The middle part of a servo's housing carries the motor and potentiometer below a deck and the gears above it, and must pass a 41 × 20.5 mm opening. Measured from the output axis and the deck's top, a 5 mm bush for a gear pin sits 10.8 mm along, 1.3 mm deep; the motor (17 × 20 mm, 5 mm pilot) and a second 1.5 mm pin, its foot 3.3 mm up, share an axis at 19.8 mm, and the motor's pinion meets a 14.8 mm wheel on the first pin, 0.3 to 1.5 mm up. The potentiometer, 13 mm across, sends a 3.5 mm shaft up the output axis through a bearing of 6 mm bore, 2.1 to 4.6 mm up. It is 4.5 mm thick, with a 5 mm pilot and, 5.2 mm out on the side away from the motor, a 1.4 mm peg; a 2 mm screw holds it by its edge. Two M1.6 screws hold the motor, 5.5 mm to either side of its axis, and a 1.6 mm hole in its face, 5.5 mm beyond the axis, takes a peg. Stall puts up to 240 N on that bearing, 65 N on the bush, and 165 N on a 1.5 mm stop pin circling at 6.3 mm, to be halted at ±95° from where it points away from the motor. The pin's foot is 0.5 mm up; the gear that carries it has an 11.6 mm hub from 2.1 mm up and a 17 mm wheel from 4 mm up. The bottom cover joins on 22.1 mm down, with a 30.4 × 17 mm board held 0.8 mm below the joint. Four 2 mm screws at 35.4 × 14.8 mm, their middle 10 mm from the output axis towards the motor, clamp the housing; 30,000 are needed a year.

The lower seats of all the gears should be in one piece, so I mould deck, walls and seats together in polycarbonate. The deck is 2.2 mm thick and the walls 1.2 mm.

The bearing sits on a hollow spigot, 6 mm outside and about 3.8 mm inside, which lets the potentiometer's shaft through. At 240 N its foot bends at about 27 MPa. Over the motor stands a tower with a 1.4 mm roof. The roof and a boss on top grip the second pin over 2.3 mm, and a window in the side admits the wheel to the motor's pinion.

Two blocks cradle the stop pin. They are 1.8 mm high near the axis and 3.7 mm further out, which gives the pin about 4 mm² to land on, or some 40 MPa.

Two fine lines round the outside are undercuts, so two mould halves form the walls and draw off sideways. For that the end walls fall back by 0.6° from their middles.

The model, in CadQuery:

```python
"""Middle case. Origin: the middle of the deck's top face."""

import math
import cadquery as cq

LENGTH, WIDTH, CORNER, WALL = 40.5, 20, 1.5, 1.2
LOWER_SEAM, UPPER_SEAM, SEAM_BREAK = 5.5, 27.6, 0.15
BAND_LINES, LINE_WIDE, LINE_DEEP = (10.6, 15.4), 0.4, 0.15
DRAFT = 0.6  # also across the middle case's end walls, from which the halves of its mould draw off sideways
RIM_WIDE, RIM_HIGH, RIM_LEAD = 1.1, 1, 30  # the rim that locates the gear cover
LIP_X, LIP_Y, LIP_INSET, LIP_HIGH, LIP_LEAD = 14.4, 7.5, 1.15, 0.8, 6  # the lips that locate the bottom cover and the board
SLIP, GAP, LEAD_IN, BREAK, COVE = 0.05, 0.3, 0.3, 0.1, 0.3  # play of a locating fit, room round a moving part, chamfers, inside corners
SCREW_X = 17.7
SCREW_Y = 7.4
SCREW_CLEAR = 2.2
SCREW_PILOT = 1.75
SCREW_BOSS = 4.2
MOTOR_PINION, FIRST_WHEEL = (0.3, 12, 0.35, 0.02), (0.3, 48, -0.35, 0.07)
THIRD_PINION, OUTPUT_WHEEL = (0.4, 13, 0.3, 0.03), (0.4, 41, -0.3, 0.01)
OUTPUT_X = -10
CENTRE_X = OUTPUT_X + OUTPUT_WHEEL[0] * (OUTPUT_WHEEL[1] + THIRD_PINION[1]) / 2
MOTOR_X = CENTRE_X + FIRST_WHEEL[0] * (FIRST_WHEEL[1] + MOTOR_PINION[1]) / 2
PIN_D = 1.5
CENTRE_PIN_Z = -1.3
OUTER_PIN_Z = 3.3
PIN_SEAT = 1.49
SECOND_Z = 6
BUSH_GRIP = 0.02
DECK_BUSH_D = 5
BEARING_BORE = 6
BEARING_WIDE = 2.5
INNER_RING_D = 6.9
LOWER_BEARING_Z = 2.1
SPIGOT_GRIP = 0.01
HUB_D = 11.6
STOP_R = 6.3
TRAVEL = 95
DECK, SPIGOT_BORE = 2.2, 3.8
TOWER_D, TOWER_ROOM, TOWER_HIGH, TOWER_BOSS = 7.1, 2.6, 4, 4
WINDOW_X, WINDOW_R, SHUT_OFF = -1.2, 3.75, 3
STOP_INSIDE, STOP_REACH, STOP_SECTOR, STOP_LOW, STOP_HIGH, STOP_SET_BACK = 5, 8.5, 38, 1.8, 3.7, 0.25
CRADLE_WALL, CRADLE_DEEP, POCKET_PLAY, POT_NIP = 1.25, 10, 0.15, 0.2
MOTOR_D = 17
MOTOR_SEAT, MOTOR_PEG_R, MOTOR_PEG_D, MOTOR_PEG_HIGH = 5.02, 5.5, 1.5, 1.2  # the seat centres the pilot; the peg admits the motor one way round only
MOTOR_SCREW_Y = 5.5
MOTOR_SCREW_CLEAR = 1.8
POT_D = 13
POT_HIGH = 4.5
POT_PILOT = 5
POT_PILOT_HIGH = 1.2
POT_PEG_D = 1.4
POT_PEG_R = 5.2
POT_PEG_HIGH = 0.9
POT_SCREW_R = 8.4
POT_SCREW_ANGLE = 40
POT_SCREW_LONG = 5
MIDDLE_HIGH = UPPER_SEAM - LOWER_SEAM
TOWER_TOP = SECOND_Z - SLIP
SCREWS = [(i * SCREW_X, j * SCREW_Y) for i in (-1, 1) for j in (-1, 1)]
POT_SCREW = (OUTPUT_X + POT_SCREW_R * math.cos(math.radians(POT_SCREW_ANGLE)), POT_SCREW_R * math.sin(math.radians(POT_SCREW_ANGLE)))


def tan(degrees):
    return math.tan(math.radians(degrees))


def level(z):
    return cq.Workplane("XY", origin=(0, 0, z))


def cone(place, radius, amount, angle=DRAFT):
    """A round body that runs up or down from its place, narrowing by the angle on its way."""
    high = abs(amount)
    way = cq.Vector(0, 0, math.copysign(1, amount))
    return cq.Workplane(obj=cq.Solid.makeCone(radius, radius - high * tan(angle), high, cq.Vector(*place), way))


def turned(points):
    """A body turned about the Z axis, from (radius, height) points."""
    return cq.Workplane("XZ").polyline(points).close().revolve(360, (0, 0, 0), (0, 1, 0))


def led_in_hole(place, d, deep, angle=0, lead=LEAD_IN, way=1):
    """A hole that rises (way 1) or falls (way -1) from its mouth, with a lead-in chamfer."""
    points = [(0, 0), (d / 2 + lead, 0), (d / 2, lead), (d / 2 - (deep - lead) * tan(angle), deep), (0, deep)]
    return turned([(r, way * z) for r, z in points]).translate(place)


def corner_blocks(z, d, high, angle, screws=SCREWS):
    """Round each case screw a boss that runs out into both walls, and widens upward by the angle."""
    d += 2 * high * tan(angle)
    plan = (
        cq.Sketch()
        .push([(x + math.copysign(d / 2, x), y + math.copysign(d / 2, y)) for x, y in screws])
        .rect(2 * d, 2 * d)
        .reset()
        .vertices()
        .fillet(d / 2)
    )
    return level(z + high).placeSketch(plan).extrude(-high, taper=angle)


def corner_ribs():
    """Beside each corner boss a rib on the long wall, over a corner of the board."""
    side = WIDTH + 2 * MIDDLE_HIGH * tan(DRAFT)
    return (
        level(0)
        .rarray(2 * LIP_X + WIDTH, 2 * LIP_Y + WIDTH, 2, 2)
        .rect(side, side)
        .extrude(-MIDDLE_HIGH, taper=DRAFT)
    )


def gear_room(z, high, inset=0, angle=0):
    """The mouth of the gear cover: fully round about the output wheel, and between two screw bosses at the motor end."""
    radius, end = WIDTH / 2 - WALL + SLIP - inset, LENGTH / 2 - WALL - inset
    return (
        level(z)
        .moveTo(OUTPUT_X, radius)
        .threePointArc((OUTPUT_X - radius, 0), (OUTPUT_X, -radius))
        .lineTo(end, -radius)
        .lineTo(end, radius)
        .close()
        .extrude(high, taper=angle)
        .cut(corner_blocks(z, SCREW_BOSS + 2 * inset, high, angle, SCREWS[2:]))
    )


def crowned_plan(inset=0):
    """The middle case's outline, whose end walls fall back from their middles by the draft."""
    x, y = LENGTH / 2 - inset, WIDTH / 2 - inset
    half = [(x - y * tan(DRAFT), -y), (x, 0), (x - y * tan(DRAFT), y)]
    points = half + [(-a, -b) for a, b in half]
    return cq.Sketch().polygon(points + points[:1]).vertices(">Y or <Y").fillet(CORNER - inset)


def stop_block():
    """The block that cradles the stop pin at one end of its travel; it is low where the gear's hub passes over it."""
    block = cq.Workplane("XY")
    for high, inside in ((STOP_LOW, STOP_INSIDE), (STOP_HIGH, HUB_D / 2 + GAP - BREAK)):
        block = block.union(
            level(0)
            .polyline([
                (STOP_SET_BACK / tan(STOP_SECTOR), -STOP_SET_BACK),
                (WIDTH, -WIDTH * tan(STOP_SECTOR)),
                (WIDTH, -STOP_SET_BACK),
            ])
            .close()
            .extrude(high, taper=DRAFT)
            .intersect(cone((0, 0, 0), STOP_REACH, high))
            .cut(cone((0, 0, 0), inside, high, -DRAFT))
            .cut(cone((STOP_R, SLIP, 0), PIN_D / 2 + SLIP, high, -DRAFT))
        )
    return block.rotate((0, 0, 0), (0, 0, 1), 180 - TRAVEL).translate((OUTPUT_X, 0, 0))


def deck_rim():
    """The rim that locates the gear cover, with a lead-in."""
    return (
        gear_room(0, RIM_HIGH - LEAD_IN, SLIP)
        .union(gear_room(RIM_HIGH - LEAD_IN, LEAD_IN, SLIP, RIM_LEAD))
        .cut(gear_room(0, RIM_HIGH, SLIP + RIM_WIDE))
    )


def motor_segment(z, radius, end, amount, angle):
    """A drafted body that is round about the motor shaft, and ends flat at x = end."""
    flat = level(z).center(end - WIDTH, 0).rect(2 * WIDTH, 2 * WIDTH).extrude(amount, taper=angle)
    return cone((MOTOR_X, 0, z), radius, amount, angle).intersect(flat)


def tower_window():
    """The opening in deck and tower through which the first wheel reaches the motor pinion."""
    return motor_segment(-DECK, WINDOW_R + DECK * tan(SHUT_OFF), MOTOR_X + WINDOW_X, DECK + TOWER_ROOM, SHUT_OFF)


def tip_d(gear):
    module, count, shift, _ = gear
    return module * (count + 2 + 2 * shift)


cradle, pot_boss = MOTOR_D / 2 + POCKET_PLAY, POT_HIGH - POT_NIP
case = (
    level(0)
    .placeSketch(crowned_plan())
    .extrude(-MIDDLE_HIGH)
    .faces("<Z or >Z")
    .edges()
    .chamfer(SEAM_BREAK)
)
for z in BAND_LINES:
    low = level(z - UPPER_SEAM - LINE_WIDE / 2)
    core = low.placeSketch(crowned_plan(LINE_DEEP)).extrude(LINE_WIDE)
    case = case.cut(low.rect(2 * LENGTH, 2 * WIDTH).extrude(LINE_WIDE).cut(core))

# Below the deck: room, the corner lips that enter the bottom cover and hold the board down, the motor's cradle and peg, boss of the potentiometer's screw
room_high = MIDDLE_HIGH - DECK
room = (
    level(-MIDDLE_HIGH)
    .rect(LENGTH - 2 * WALL, WIDTH - 2 * WALL)
    .extrude(room_high, taper=DRAFT)
    .cut(corner_blocks(-MIDDLE_HIGH, SCREW_BOSS, room_high, DRAFT))
    .faces(">Z")
    .edges()
    .fillet(COVE)
)
case = case.cut(room.cut(corner_ribs()))
lip_end, lip_side = SCREW_X - SCREW_BOSS / 2 - 1.5 * BREAK, WIDTH / 2 - LIP_INSET
lips = (
    level(-MIDDLE_HIGH)
    .rarray(LIP_X + lip_end, LIP_Y + lip_side, 2, 2)
    .rect(lip_end - LIP_X, lip_side - LIP_Y)
    .extrude(-LIP_HIGH, taper=LIP_LEAD)
)
case = case.union(lips)
case = case.union(motor_segment(-DECK, cradle + CRADLE_WALL, MOTOR_X - cradle / 3, -CRADLE_DEEP, DRAFT))
case = case.cut(cone((MOTOR_X, 0, -MIDDLE_HIGH), cradle + room_high * tan(DRAFT), room_high))
peg = turned([
    (0, 0),
    (0, -MOTOR_PEG_HIGH),
    (MOTOR_PEG_D / 2 - LEAD_IN, -MOTOR_PEG_HIGH),
    (MOTOR_PEG_D / 2, LEAD_IN - MOTOR_PEG_HIGH),
    (MOTOR_PEG_D / 2, 0),
])
case = case.union(peg.translate((MOTOR_X + MOTOR_PEG_R, 0, -DECK)))
boss_end = WIDTH / 2 - WALL / 2
boss = (
    level(-DECK)
    .center(POT_SCREW[0], (POT_SCREW[1] + boss_end) / 2)
    .rect(WALL, boss_end - POT_SCREW[1])
    .extrude(-pot_boss, taper=DRAFT)
    .union(cone((*POT_SCREW, -DECK), SCREW_BOSS / 2, -pot_boss))
    .cut(cone((OUTPUT_X, 0, -DECK), POT_D / 2 + POCKET_PLAY, -pot_boss, -DRAFT))
)
case = case.union(boss)

# On the deck: rim, bearing spigot, stop blocks, room for the first wheel, tower
case = case.union(deck_rim())
spigot_r, spigot_top = (BEARING_BORE + SPIGOT_GRIP) / 2, LOWER_BEARING_Z + BEARING_WIDE
spigot = turned([
    (0, 0),
    (INNER_RING_D / 2 + BREAK, 0),
    (INNER_RING_D / 2, LOWER_BEARING_Z),
    (spigot_r, LOWER_BEARING_Z),
    (spigot_r, spigot_top - LEAD_IN),
    (spigot_r - LEAD_IN, spigot_top),
    (0, spigot_top),
])
case = case.union(spigot.translate((OUTPUT_X, 0, 0)))
stop = stop_block()
case = case.union(stop).union(stop.mirror("XZ"))
case = case.cut(level(0).center(CENTRE_X, 0).circle(tip_d(FIRST_WHEEL) / 2 + GAP).extrude(LOWER_BEARING_Z))
case = case.union(cone((MOTOR_X, 0, 0), TOWER_D / 2, TOWER_HIGH))
case = case.union(level(0).center(MOTOR_X, 0).circle(TOWER_BOSS / 2).extrude(TOWER_TOP))

# Holes for the motor, the deck bush, the outer pin and the potentiometer
case = case.cut(tower_window())
holes = [
    led_in_hole((MOTOR_X, 0, -DECK), MOTOR_SEAT, DECK + TOWER_ROOM, DRAFT),
    *[led_in_hole((MOTOR_X, j * MOTOR_SCREW_Y, 0), MOTOR_SCREW_CLEAR, DECK, lead=BREAK, way=-1) for j in (-1, 1)],
    led_in_hole((CENTRE_X, 0, 0), DECK_BUSH_D - BUSH_GRIP, -CENTRE_PIN_Z, lead=BREAK, way=-1),
    led_in_hole((MOTOR_X, 0, TOWER_TOP), PIN_SEAT, TOWER_TOP - OUTER_PIN_Z, lead=2 * BREAK, way=-1),
    led_in_hole((OUTPUT_X, 0, -DECK), POT_PILOT + 2 * SLIP, POT_PILOT_HIGH + GAP, DRAFT),
    led_in_hole((OUTPUT_X, 0, -DECK), SPIGOT_BORE + BREAK, DECK + LOWER_BEARING_Z + BEARING_WIDE, DRAFT),
    led_in_hole((OUTPUT_X - POT_PEG_R, 0, -DECK), POT_PEG_D + 2 * SLIP, POT_PEG_HIGH + 2 * BREAK),
    led_in_hole((*POT_SCREW, -DECK - pot_boss), SCREW_PILOT, POT_SCREW_LONG - POT_NIP + 2 * LEAD_IN, DRAFT, 2 * BREAK),
]
for hole in holes:
    case = case.cut(hole)

# The case screws' holes widen as their bosses do
for x, y in SCREWS:
    case = case.cut(cone((x, y, -MIDDLE_HIGH), SCREW_CLEAR / 2, MIDDLE_HIGH, -DRAFT))

result = case
```
